A wheel maker casts a polyurethane tread, 210 mm across and 85 mm wide, on the hub of an unbraked load wheel and wants at least 20 mm of tread thickness. Inside the hub, measured from its inner face, sit a lip seal at 1 to 9 mm, the outer rings of two tapered bearings at 10 to 30 and 48 to 68 mm, and a cap's spigot in the last 8 mm, all 80 mm in diameter. The wheel carries 18.5 kN and turns at up to 140 rpm on warehouse floors; 300 hubs are required per year.

Everything inside is 80 mm in diameter, so the hub is a thick ring with one bore size. I turn it from C45 hollow bar. A casting would save some metal but needs a pattern, which 300 small rings a year hardly repay.

The bore is 79.94 mm, a press fit for the bearing rings. Between 30 and 48 mm a lip narrows it to 72 mm. The two rings seat against its sides, so their distance is set on the lathe, and the wheel's side forces pass into solid steel.

Outside, 160 mm leaves 25 mm of tread, more than the wheel maker asks. The wall is then 40 mm thick and stays round under load.

The face is 85 mm wide like the tread, with small chamfers at both rims. Chamfers at the bore's ends lead in the seal and the cap.

CAD program (FreeCAD, mm):

```python
"""Wheel hub."""

import FreeCAD as App
import Part
from FreeCAD import Vector

HUB_D = 160
LOAD_WHEEL_X = 460
LOAD_WHEEL_W = 85
TAPER_BEARING = (50, 80, 20)       # 32010 X
BEARING_X = (470, 508)


def turned(profile):
    """Revolves (diameter, z) points about the z axis."""
    points = [Vector(d / 2, 0, z) for d, z in profile]
    section = Part.Face(Part.makePolygon(points + points[:1]))
    return section.revolve(Vector(0, 0, 0), Vector(0, 0, 1), 360)


seat, rim, width = TAPER_BEARING[1] - 0.06, HUB_D - 0.05, TAPER_BEARING[2]      # the cups are pressed
first, second = BEARING_X[0] + width - LOAD_WHEEL_X, BEARING_X[1] - LOAD_WHEEL_X
hub = turned([(seat + 2, 0), (rim - 3, 0), (rim, 1.5), (rim, LOAD_WHEEL_W - 1.5), (rim - 3, LOAD_WHEEL_W), (seat + 2, LOAD_WHEEL_W), (seat, LOAD_WHEEL_W - 1),
              (seat, second), (seat - 8, second), (seat - 8, first), (seat, first), (seat, 1)])

result = hub
Part.show(result)
```
